Five motor-driven pumps stand in a row on a shelf, and people must not reach the belts, screws or boards. Design one removable cover for all of them.

Datum: shelf top, x along the row, y to the back. Pumps and cables fill x = -284 to 284 and y = -146 to 145, up to z = 78. At the front, screens 3 mm thick already stand in the plane y = -150 to -147 up to z = 79; the syringe ends stand in front of them and stay outside. The screens reach from x = -275.5 to 282.5. Only the gap above them is open, and the way past their left end, where the cables come in. A deck lies at z = 162. Beside the row there is room from x = -355 to 340. The shelf has M5 threads at x = ±302.5, y = -105.

An 80 mm fan, 25 mm thick, with holes on a 71.5 mm square, must blow down at x = -105, y = 40, where parts stay below z = 73. Its M12 socket belongs on the left end, at y = 40. Drips fall from above. The cover has to come off to the back without unplugging any pump. Five a year.

A box without a bottom, cut as a cross from one sheet and bent hot, needs only a bending form. Polycarbonate, 3 mm thick, takes knocks and doesn't conduct.

It is 575 x 300 mm and 105 mm high, so the fan under the roof ends at z = 77, over the low parts. The front wall stops at z = 80, 1 mm above the screens. With nothing below that edge, the cover slides off to the back over pumps and cables. Feet of 26 mm at both ends take two hexagon socket screws M5 x 16 with washers, which only a key undoes. Thumb screws would come out without a tool while the pumps may still have power, so anyone could bare the belts. Below the 3 mm foot and a 1 mm washer, 12 mm of each screw are left for the shelf's thread.

Air leaves through thirty slots of 5 x 40 mm in the back wall. Together they open 58 cm², against 36 cm² in the fan's ring. All slots, those over the fan too, are 5 mm wide, too narrow for a finger. The cross leaves the upright corners at the back open by 8.5 mm, still less than a 12 mm test finger. The widest opening is at the front left, where the cables come in: 10.8 mm between the end wall's edge and the first screen, also less than the finger.

The roof is otherwise closed against drips. The slots over the fan are the exception, so they rely on the deck above. The socket's 12.4 mm hole sits high on the left end, at z = 88.

CAD program (CadQuery, mm):

```python
"""Pump guard. With its two screws out and the fan's plug pulled it slides out to the back; no line or cable passes through it."""

import math
import cadquery as cq

BEATS = {
    "inner layer": (-11, 9),  # one entry for each pump; only their number counts here
    "outer layer": (-14, 11),
    "middle layer": (-12, 10),
    "atrium": (-3, 4),
    "papillary muscles": (-1.6, 1.75),
}
CHANNELS = tuple(BEATS)
PUMP_X = -170
PUMP_PITCH = 112
BED_Y = (-32, 78)
BED_T = 6
SPLASH_H = 73
GUARD_W, GUARD_H, GUARD_T, GUARD_R, GUARD_FOOT, WIRE_WAY = 300, 105, 3, 3, 26, 9
GUARD_LEFT, GUARD_RIGHT = PUMP_X + BED_Y[0] - WIRE_WAY - GUARD_T, PUMP_X + (len(CHANNELS) - 1) * PUMP_PITCH + BED_Y[1] + 2 + GUARD_T
GUARD_L = GUARD_RIGHT - GUARD_LEFT
APRON_Z = BED_T + SPLASH_H + 1
GUARD_SCREWS = [(side * (GUARD_L / 2 + 15), 45 - GUARD_W / 2) for side in (-1, 1)]  # M5 x 16 with hexagon socket and washer, so that the guard comes off only with a key
VENTS, VENT_PITCH, VENT_W, VENT_H, VENT_Z = 30, 18, 5, 40, 70
FAN_AT = (-105, 40)
FAN_PITCH = 71.5
FAN_BORE = 76.4
GRILLE_SLOTS, GRILLE_WEB, FAN_SOCKET_Z, FAN_SOCKET_THREAD = 9, 3, 88, 12
PANEL_PLAY = 0.4
CLEAR = {3: 3.4, 4: 4.5, 5: 5.5, 6: 6.6, 8: 9}  # clearance holes

GUARD_CORNER = GUARD_R + GUARD_T
GUARD_RELIEF = GUARD_CORNER + GUARD_T
FAN_SCREWS = [(i * FAN_PITCH / 2, j * FAN_PITCH / 2) for i in (-1, 1) for j in (-1, 1)]


def guard_section(plane, span, foot=0):
    """The sheet across the roof and down two walls, with or without their feet."""
    wall = span / 2
    section = (
        cq.Workplane(plane)
        .moveTo(0, GUARD_H)
        .lineTo(wall - GUARD_CORNER, GUARD_H)
        .tangentArcPoint((GUARD_CORNER, -GUARD_CORNER))
    )
    if foot:
        section = (
            section.lineTo(wall, GUARD_CORNER)
            .tangentArcPoint((GUARD_R, -GUARD_R))
            .lineTo(wall + foot, GUARD_T)
            .lineTo(wall + foot, 0)
            .lineTo(wall + GUARD_R, 0)
            .tangentArcPoint((-GUARD_CORNER, GUARD_CORNER))
        )
    else:
        section = section.lineTo(wall, 0).lineTo(wall - GUARD_T, 0)
    return (
        section.lineTo(wall - GUARD_T, GUARD_H - GUARD_CORNER)
        .tangentArcPoint((-GUARD_R, GUARD_R))
        .lineTo(0, GUARD_H - GUARD_T)
        .mirrorY()
    )


def fan_grille():
    """In the guard's roof: two rows of slots that keep a finger out, and the holes for the fan's screws."""
    grille = cq.Workplane("XY", origin=(*FAN_AT, 0))
    for n in range(GRILLE_SLOTS):
        x = (n - (GRILLE_SLOTS - 1) / 2) * (VENT_W + GRILLE_WEB)
        length = round(math.sqrt((FAN_BORE / 2) ** 2 - x**2) - GRILLE_WEB / 2)
        grille = grille.pushPoints([(x, side * (length + GRILLE_WEB) / 2) for side in (-1, 1)]).slot2D(length, VENT_W, 90)
    return grille.pushPoints(FAN_SCREWS).circle(CLEAR[4] / 2)


# the splash plates shut the front below the apron
front = cq.Workplane("XY", origin=(0, -GUARD_W / 2, 0)).box(GUARD_L, 2 * GUARD_CORNER, APRON_Z, centered=(True, True, False))
roof = cq.Workplane("XY", origin=(0, 0, GUARD_H - GUARD_T)).box(
    GUARD_L - 2 * GUARD_CORNER, GUARD_W - 2 * GUARD_CORNER, GUARD_T, centered=(True, True, False)
)
vents = (
    cq.Workplane("XZ", origin=(0, 0, VENT_Z))
    .rarray(VENT_PITCH, 1, VENTS, 1)
    .slot2D(VENT_H, VENT_W, 90)
    .extrude(-GUARD_W)
)
screw_holes = cq.Workplane("XY").pushPoints(GUARD_SCREWS).circle(CLEAR[6] / 2).extrude(GUARD_T)
fan_socket = (
    cq.Workplane("YZ", origin=(-GUARD_L / 2, FAN_AT[1], FAN_SOCKET_Z))
    .circle((FAN_SOCKET_THREAD + PANEL_PLAY) / 2)
    .extrude(GUARD_T)
)

guard = (
    guard_section("YZ", GUARD_W)
    .extrude(GUARD_L / 2 - GUARD_RELIEF, both=True)
    .cut(front)
    .union(guard_section("XZ", GUARD_L, GUARD_FOOT).extrude(GUARD_W / 2 - GUARD_RELIEF, both=True))
    .union(roof)
    .cut(vents)
    .cut(screw_holes)
    .cut(fan_grille().extrude(GUARD_H))
    .cut(fan_socket)
)

result = guard
```
